A 45 kg cabinet, 85 mm thick, 430 tall and 573 deep, has to stand on its narrow edge on an office floor. Its centre of mass is 215 mm above its underside and 5 mm off its mid-plane. Two cradles carry it, front and rear, and each is made of two of the part you are to design, meeting on the cabinet's mid-plane with one turned half a turn.

The halves join by hand, without tools, and stay joined when the cabinet is lifted out. The gap for the cabinet is 85.5 to 86.5 mm at its underside. Over both halves the cradle may be 240 mm wide. The cabinet must stay up when tilted 10 degrees; it then pushes sideways with 445 x sin 10° = 77 N, shared by two uprights. Flame class V-0. We need 16,000 a year.

16,000 pieces a year justify a mould, and making the half fit its own twin means only one. The material is ABS V0.

The toe reaches 109 mm from the mid-plane, so a cradle is 218 wide. With an 11 mm sole the centre of mass is 226 up: atan((109 - 5)/226) = 25 degrees before tipping.

The upright is 98 high and joins the toe in a hollow loop with a wall of about 4 mm, grooved 1 mm deep outside. A 2.5 mm web closes the upright's middle. I estimate 130 N/mm, so 39 N moves it 0.3 mm; that is to be tested. The gap is 86 at the sole and opens upward by 0.6 degrees of draft a side.

Each sole has a dovetail on one side of its centre and a socket on the other, both 19 mm off, so a half turn brings them together. The socket's 0.8 mm lug sits on a thin wall with a slot behind it, which lets it spring and click. The sole is cored from below to keep the walls even.

The model, in CadQuery:

```python
"""Foot half."""

from math import radians, tan
import cadquery as cq

SIDES = (-1, 1)
DRAFT = 0.6
SLOPE = tan(radians(DRAFT))
WALL = 2.5
EDGE_R = 2.5
FOOT_BASE = 11
FOOT_HEIGHT = 98
FOOT_REACH = 109
CRADLE = 86
FOOT_WIDE, FOOT_NARROW, STRAP = 80, 65, 4
KNEE, TOE_Z, CROWN_X = (62, 35), 17, 61
GROOVE_Y, GROOVE_R, GROOVE_DEPTH = [(i - 3.5) * 6.5 for i in range(8)], 2, 1
FOOT_WEB = 2.5  # in the middle of the upright; the toe stays open
DOVETAIL_Y, DOVETAIL_NECK, DOVETAIL_HEAD, DOVETAIL_LENGTH, DOVETAIL_PLAY = 19, 14, 28, 12, 0.2
DETENT, DETENT_W, LEDGE_Z, DETENT_WALL, DETENT_SLOT = 0.8, 6, 3, 1.4, 3  # a lug on a springy wall, over the dovetail's ledge


def outline(*corners):
    """A polygon; a corner's third number is its radius."""
    points = [c[:2] for c in corners]
    sketch = cq.Sketch().polygon([*points, points[0]])
    for c in corners:
        if len(c) == 3:
            corner = cq.selectors.NearestToPointSelector((c[0], c[1], 0))
            sketch = sketch.vertices(corner).fillet(c[2]).reset()
    return sketch


def foot_loop(bottom):
    """Upright, strap and toe from the front, down to a height."""
    return outline((CRADLE / 2 + (bottom - FOOT_BASE) * SLOPE, bottom), (FOOT_REACH, bottom), (FOOT_REACH - 0.5, TOE_Z, 9), (*KNEE, 14),
                   (CROWN_X, FOOT_HEIGHT, 12), (CRADLE / 2 + (FOOT_HEIGHT - FOOT_BASE) * SLOPE, FOOT_HEIGHT, 5))


def foot_window():
    """The opening through the loop; it widens to both sides."""
    sections = []
    for y, wall in ((0, STRAP), (FOOT_WIDE / 2 + 1, STRAP - 0.5)):
        section = (
            foot_loop(0)
            .wires().offset(-wall, mode="i").reset()
            .push([(FOOT_REACH / 2, FOOT_BASE + wall - 3 + FOOT_HEIGHT / 2)])
            .rect(FOOT_REACH, FOOT_HEIGHT, mode="i").reset()
        )
        sections.append(section.moved(cq.Location((0, 0, y))))
    web = cq.Workplane().box(KNEE[0], FOOT_WEB, FOOT_HEIGHT, centered=(False, True, False))
    return cq.Workplane("XZ").placeSketch(*sections).loft(ruled=True).mirror("XZ", union=True).cut(web)


def foot_plan():
    """The sole, with a dovetail and its socket: two like halves lock together."""
    neck, head, deep, play = DOVETAIL_NECK / 2, DOVETAIL_HEAD / 2, DOVETAIL_LENGTH, DOVETAIL_PLAY
    wide = head + 1.5 * play
    return [
        (0, -FOOT_WIDE / 2), (FOOT_REACH, -FOOT_WIDE / 2), (FOOT_REACH, FOOT_WIDE / 2), (0, FOOT_WIDE / 2),
        (0, DOVETAIL_Y + neck), (-deep, DOVETAIL_Y + head), (-deep, DOVETAIL_Y - head), (0, DOVETAIL_Y - neck),
        (0, -DOVETAIL_Y + neck + play), (deep + play, -DOVETAIL_Y + wide),
        (deep + play, -DOVETAIL_Y - wide), (0, -DOVETAIL_Y - neck - play),
    ]


def foot_pockets():
    neck, head, deep = DOVETAIL_NECK / 2, DOVETAIL_HEAD / 2, DOVETAIL_LENGTH
    socket = [(0, neck + 3), (deep - 1, head + WALL), (deep + DETENT_WALL + DETENT_SLOT + WALL, head + WALL)]
    plan = (
        cq.Sketch()
        .push([(FOOT_REACH / 2, 0)]).rect(FOOT_REACH - 6, FOOT_WIDE - 2 * WALL).reset()
        .rect(2 * FOOT_REACH, 2, mode="s")
        .push([(CRADLE / 2 + 12 + x, 0) for x in (-30, -10, 10, 30)]).rect(2, FOOT_WIDE, mode="s").reset()
    )
    for way, half, mode in ((-1, socket, "s"), (1, [(3.5 - deep, head - 5), (4, neck - 4)], "a")):
        points = [(x, way * DOVETAIL_Y + s * y) for s in SIDES for x, y in half[::-s]]
        plan = plan.polygon([*points, points[0]], mode=mode)
    return cq.Workplane().placeSketch(plan.clean()).extrude(FOOT_BASE - 3, taper=1)


def detent_face():
    """The underside of the lug in the socket, from its wall to its crest."""
    return [(DOVETAIL_LENGTH - s * DETENT, LEDGE_Z + s * DETENT + 0.1) for s in SIDES]


loop = cq.Workplane("XZ", origin=(0, FOOT_WIDE, 0)).placeSketch(foot_loop(0)).extrude(2 * FOOT_WIDE)
strap_edges = loop.faces(">Y").edges().filter(lambda e: e.Center().x > CRADLE / 2 + STRAP + 3 and e.Center().z > 1)
strap = cq.Wire.assembleEdges(strap_edges.vals()).translate(cq.Vector(0, -FOOT_WIDE, 0))
crown = max((v.Center() for v in strap.Vertices()), key=lambda p: p.z)
grooves = (
    cq.Workplane("YZ", origin=(crown.x, 0, crown.z + GROOVE_R - GROOVE_DEPTH))
    .circle(GROOVE_R)
    .sweep(strap, transition="transformed")
)

sides = (
    cq.Workplane("YZ", origin=(-FOOT_REACH, 0, 0))
    .polyline([(-FOOT_WIDE / 2, 0), (FOOT_WIDE / 2, 0), (FOOT_NARROW / 2, FOOT_HEIGHT + 1), (-FOOT_NARROW / 2, FOOT_HEIGHT + 1)])
    .close()
    .extrude(3 * FOOT_REACH)
)

front = cq.Workplane(origin=(CRADLE / 2 + STRAP, 0, 0)).box(
    2 * FOOT_REACH, 2 * FOOT_WIDE, FOOT_HEIGHT, centered=(False, True, True)
)
notch = (
    cq.Workplane("XZ", origin=(-DOVETAIL_LENGTH, DOVETAIL_Y + DETENT_W / 2 + 1, LEDGE_Z))
    .polyline([(0, 0), (1, 1), (1.2, FOOT_BASE), (0, FOOT_BASE)])
    .close()
    .extrude(DETENT_W + 2)
)
narrowing = FOOT_BASE * SLOPE
slot = (
    cq.Workplane(origin=(DOVETAIL_LENGTH + DOVETAIL_PLAY + DETENT_WALL + DETENT_SLOT / 2, -DOVETAIL_Y, 0))
    .placeSketch(
        cq.Sketch().rect(DETENT_SLOT - 2 * narrowing, DOVETAIL_HEAD - 2 * narrowing).vertices().fillet(1 - narrowing).reset(),
        cq.Sketch().rect(DETENT_SLOT, DOVETAIL_HEAD).vertices().fillet(1).reset().moved(cq.Location((0, 0, FOOT_BASE))),
    )
    .loft()
)
lug = (
    cq.Workplane("XZ", origin=(0, -DOVETAIL_Y + DETENT_W / 2, 0))
    .polyline([*detent_face(), (DOVETAIL_LENGTH + DETENT, FOOT_BASE - 1)])
    .close()
    .extrude(DETENT_W)
)
sole = (
    cq.Workplane()
    .polyline(foot_plan())
    .close()
    .extrude(FOOT_BASE, taper=DRAFT)
    .cut(front)
    .intersect(sides)
    .cut(notch)
    .cut(slot)
    .union(lug)
)

foot = (
    loop.intersect(sides)
    .edges().filter(lambda e: abs(e.Center().y) > 1 and e.Center().z > 1)
    .fillet(EDGE_R)
    .union(sole)
    .cut(foot_window())
    .cut(foot_pockets())
)
for y in GROOVE_Y:
    foot = foot.cut(grooves.translate((0, y, 0)))

result = foot
```
